Two copper leaves grip a fuse blade, and a spring must squeeze them together. 120,000 springs a year.

- With the blade in, the leaves' outer faces are 14 mm apart.
- Each leaf has an opening 8 mm long and 12.5 mm high, centred 13 mm in from the leaves' outer ends. The spring may seat in these.
- Force: 90 N on each leaf, held for the life of the switch, next to copper that runs hot.
- The blade ends 2 mm inside the leaves' outer ends and leaves sideways to the spring's length, so nothing may cross the middle there.
- A socket for the terminal nut needs the space from 15 mm beyond the leaves' ends.
- It is fitted by hand from the outer end, without fasteners.

A bent strip that reaches round the end of the jaw leaves the blade's path free. I make it an omega: a round back, two legs and two outward-curved knees that press on the leaves.

Hard 301 stainless strip keeps its force when warm and needs no plating. It is 1.5 mm thick and 12 mm wide, which fits the 12.5 mm openings. Once fitted, the back lies about 25.4 mm from the knees, so 90 N gives 90 × 25.4 / 4.5 mm³ = 508 MPa there, well below the roughly 1,350 MPa of hard strip.

Inside bends are 7.5 mm, five thicknesses, so the hard strip can be formed in the die. The round knees sink about 0.7 mm into the openings and hold the spring by its own preload. The turned-out tips ride over the leaves as it is pushed on. Its back ends 12.6 mm beyond the leaves, clear of the socket.

In their openings, with the blade in, the knees stand 12.7 mm apart. A strip formed to that shape would press with 0 N. Lever² × length, summed along half the strip, is about 9,320 mm³, so 90 N opens each leg by 90 × 9,320 / (190,000 MPa × 3.375 mm⁴) = 1.3 mm. The model is therefore the free shape: the bends beside the back close 3.65° further, which brings the knees to 10.0 mm apart. The tips then stand 15.2 mm apart, still wide enough to ride over the leaves.

The model, in CadQuery:

```python
"""Contact spring. An omega of hard strip, drawn free, as formed, not as fitted.

Z runs from the outside of its back toward the tips; once it is fitted, the leaves' outer ends lie at Z = 12.6.
"""

import cadquery as cq
from math import acos, cos, radians, sin

BLADE_T = 6
COPPER = 4
SPRING_T = 1.5
SPRING_W = 12
SPRING_R = 7.5
SPRING_LEG = 14.5
SPRING_TOE = 10
SEAT_W = 8
KNEE_R = SPRING_R + SPRING_T
KNEE = acos(1 - SEAT_W / KNEE_R * sin(radians(SPRING_TOE))) - radians(SPRING_TOE)  # knee and leg each lie on one edge of the seat
KNEE_X = BLADE_T / 2 + COPPER + KNEE_R * cos(KNEE)
SPRING_BACK = KNEE_X - (SPRING_R + KNEE_R) * cos(radians(SPRING_TOE)) + SPRING_LEG * sin(radians(SPRING_TOE))
CLOSING = 3.65  # each half is formed this much further in than it stands when fitted, for 90 N
TAKE_UP = (SPRING_R + SPRING_T / 2) * radians(CLOSING) / 2  # back and leg each give up half of what the bend gains
FREE_BACK = SPRING_BACK - TAKE_UP
FREE_LEG = SPRING_LEG - TAKE_UP
LEG_ANGLE = 90 + SPRING_TOE + CLOSING
KNEE_BEND = 45
TIP = 2.5
TIP_ANGLE = LEG_ANGLE - KNEE_BEND


def bend(radius, start, turn):
    """The step from end to end of an arc that sets out at the angle start and turns by turn."""
    chord = 2 * radius * sin(radians(abs(turn) / 2))
    angle = radians(start + turn / 2)
    return chord * cos(angle), chord * sin(angle)


half = (
    cq.Workplane("XZ")
    .moveTo(0, 0)
    .lineTo(FREE_BACK, 0)
    .tangentArcPoint(bend(KNEE_R, 0, LEG_ANGLE))
    .polarLine(FREE_LEG, LEG_ANGLE)
    .tangentArcPoint(bend(SPRING_R, LEG_ANGLE, -KNEE_BEND))
    .polarLine(TIP, TIP_ANGLE)
    .polarLine(SPRING_T, TIP_ANGLE + 90)
    .polarLine(TIP, TIP_ANGLE + 180)
    .tangentArcPoint(bend(KNEE_R, TIP_ANGLE + 180, KNEE_BEND))
    .polarLine(FREE_LEG, LEG_ANGLE + 180)
    .tangentArcPoint(bend(SPRING_R, LEG_ANGLE + 180, -LEG_ANGLE))
    .lineTo(0, SPRING_T)
    .close()
    .extrude(SPRING_W / 2, both=True)
)
spring = half.mirror("YZ", union=True)

result = spring
```
